Post that holds one suction cup on a sheet gripper and brings the vacuum to it.
- Foot: stands on a flat bar 40 mm wide, or on a spacer on a tube as wide. An M8 screw comes up through it and enters 10 to 11 mm.
- Top: the cup has a hollow M10 stud, 10 mm long, and a base 26 mm across.
- Side: a push-in hose fitting with an M10 thread 6 mm long and a 14 mm hexagon that seals on its face. A spanner must get round it above the bar.
- Pull along the post 230 N. Across it, up to 115 N at the cup's lip, 24 mm above the post.
- No leak at 0.8 bar of vacuum.
- The gripper needs eight, so 6,400 a year.

Three threads have to fit in one post without meeting where they shouldn't, and that sets the height. The foot's hole ends 18 mm up, the side port spans 24 to 34, and the cup's thread starts at 39, which makes 52 mm. An 8.5 mm air way drops from the top to the port only. About 7 mm of solid metal stays between it and the screw's hole, so no air leaks in through the foot.

I turn the post from 25 mm aluminium, nearly the width of the cup's base. A round side can't seal a flat fitting, so a flat is milled 3 mm deep, which makes it 16 mm wide, under the whole hexagon. With the port's centre at 29 mm, the hexagon clears the bar by about 21 mm, enough for a spanner.

CAD program (CadQuery, mm):

```python
"""Cup stem."""

import math
import cadquery as cq

PITCH = {8: 1.25, 10: 1.5}
LEAD = 0.6  # lead-in chamfer of seats and shaft ends

STEM_HIGH = 52
STEM_D = 25
STEM_PORT = 29
STEM_FLAT = 3  # 16 wide, under the whole of the fitting's sealing ring
STEM_PORT_AT = cq.Plane(origin=(STEM_D / 2 - STEM_FLAT, 0, STEM_PORT), xDir=(0, 1, 0), normal=(1, 0, 0))


def drilled(d, depth, tap=False, point=140):
    """The metal that a drill or tap takes away, from the origin downward. point: the drill's angle."""
    core = (d - PITCH[d] if tap else d) / 2
    deep = depth + 3 * PITCH[d] if tap else depth
    pilot = [(core, -deep), (core, -depth)] if tap else []
    tip = core / math.tan(math.radians(point / 2))
    return (
        cq.Workplane("XZ")
        .polyline([(0, -deep - tip), *pilot, (d / 2, -depth), (d / 2, 0), (0, 0)])
        .close()
        .revolve(360, (0, 0), (0, 1))
    )


stem = cq.Workplane("XY").circle(STEM_D / 2).extrude(STEM_HIGH).edges("%CIRCLE").chamfer(LEAD)

port_flat = cq.Workplane(STEM_PORT_AT).rect(30, 20).extrude(STEM_FLAT + 0.5)
hose_port = cq.Workplane(obj=drilled(10, 8, tap=True).val().moved(STEM_PORT_AT.location))
air_way = drilled(8.5, STEM_HIGH - STEM_PORT + 2).translate((0, 0, STEM_HIGH))
cup_thread = drilled(10, 13, tap=True).translate((0, 0, STEM_HIGH))
foot_thread = drilled(8, 13, tap=True).rotate((0, 0, 0), (1, 0, 0), 180)

result = stem.cut(port_flat).cut(hose_port).cut(air_way).cut(cup_thread).cut(foot_thread)
```
